Design the sheet for a motor's stator core: twelve teeth round an eight-pole magnet rotor that is 74.6 across and turns at up to 3000 rpm. The field at the bore is about 1 T.

All sizes are from the motor's axis. The core sits in an aluminium frame bored 118 H7. The frame is put on at 170 °C, when the bore has opened by 0.42. At 100 °C in service the bore has grown 0.11 more than the core, and must still hold 13.8 N m. Each tooth carries a coil whose sides reach 10.5 from the tooth's middle and lie between 41.6 and 51.2 from the axis, with film 0.25 thick round the slot. A winding needle passes through the slot's mouth with 1.1 wire. Plastic end caps have six pegs, 2.85 thick, on a 111 circle at 0°, 60° and so on.

Need: 2.2 million sheets a year.

At 3000 rpm eight poles give 200 Hz, for which 0.5 sheet of M400-50A is a sensible compromise between loss and price. A progressive die suits the millions of sheets.

The bore is 76, which leaves 0.7 to the rotor. The slot mouths are 3 wide for wire and needle, so each shoe spans 2π × 38 / 12 − 3 = 16.9. At 1 T, its flux puts 16.9 / 11 = 1.5 T into an 11 wide tooth. The yoke carries half of that and is 5.9 thick at its thinnest.

The slot runs from 40.5 to 51.5 along the tooth, which holds the coil and its film. Its corners have 0.6 radii, so the film can follow them.

The outside is 118.18, −0.03/+0.075. The interference is then 0.115 to 0.255: more than the 0.11 lost when hot, and less than the 0.42 available for fitting. Six 3 mm peg holes lie behind teeth, away from the thin yoke.

The part in CadQuery (millimetres):

```python
"""Stator lamination."""

from math import cos, radians, sin, tan
import cadquery as cq

FRAME_BORE = 118
SHEET = 0.5
SHRINK_FIT = 0.18
SLOTS, STATOR_D, STATOR_BORE = 12, FRAME_BORE + SHRINK_FIT, 76
TOOTH_W, SHOE_Y, YOKE_Y, SLOT_MOUTH, SLOT_R = 11, 40.5, 51.5, 3, 0.6
PEG_CIRCLE, PEG_HOLE, PEGS = 111, 3, 6


def turned_by(points, angle):
    c, s = cos(radians(angle)), sin(radians(angle))
    return [(x * c - y * s, x * s + y * c) for x, y in points]


def mirrored(points):
    """The other half of an outline that is symmetric about Y."""
    return [(-x, y) for x, y in reversed(points) if abs(x) > 1e-9]


def lean(height, angle):
    return height * tan(radians(angle))


HALF_SLOT = 180 / SLOTS


def slot_side():
    """From a tooth's shoe to the middle of the slot's floor, with the slot about Y."""
    side = [
        (lean(SHOE_Y, HALF_SLOT) - SLOT_MOUTH / 2 / cos(radians(HALF_SLOT)), SHOE_Y),
        (TOOTH_W / 2, SHOE_Y),
        (TOOTH_W / 2, YOKE_Y),
    ]
    return [*turned_by(side, HALF_SLOT), (0, YOKE_Y / cos(radians(HALF_SLOT)))]


def slot_outline():
    side = [(-SLOT_MOUTH / 2, STATOR_BORE / 2 - 1.5), *slot_side()]
    return side + mirrored(side)


slot = (
    cq.Workplane("XY")
    .polyline(slot_outline())
    .close()
    .extrude(SHEET)
    .edges("|Z and >Y")
    .fillet(3)
    .edges("|Z")
    .filter(lambda e: abs(e.Center().x) > SLOT_MOUTH)
    .fillet(SLOT_R)
)

lamination = (
    cq.Workplane("XY")
    .circle(STATOR_D / 2)
    .circle(STATOR_BORE / 2)
    .extrude(SHEET)
)
for k in range(SLOTS):
    lamination = lamination.cut(slot.rotate((0, 0, 0), (0, 0, 1), HALF_SLOT + k * 360 / SLOTS))

peg_holes = (
    cq.Workplane("XY")
    .polarArray(PEG_CIRCLE / 2, 0, 360, PEGS)
    .circle(PEG_HOLE / 2)
    .extrude(SHEET)
)

result = lamination.cut(peg_holes)
```
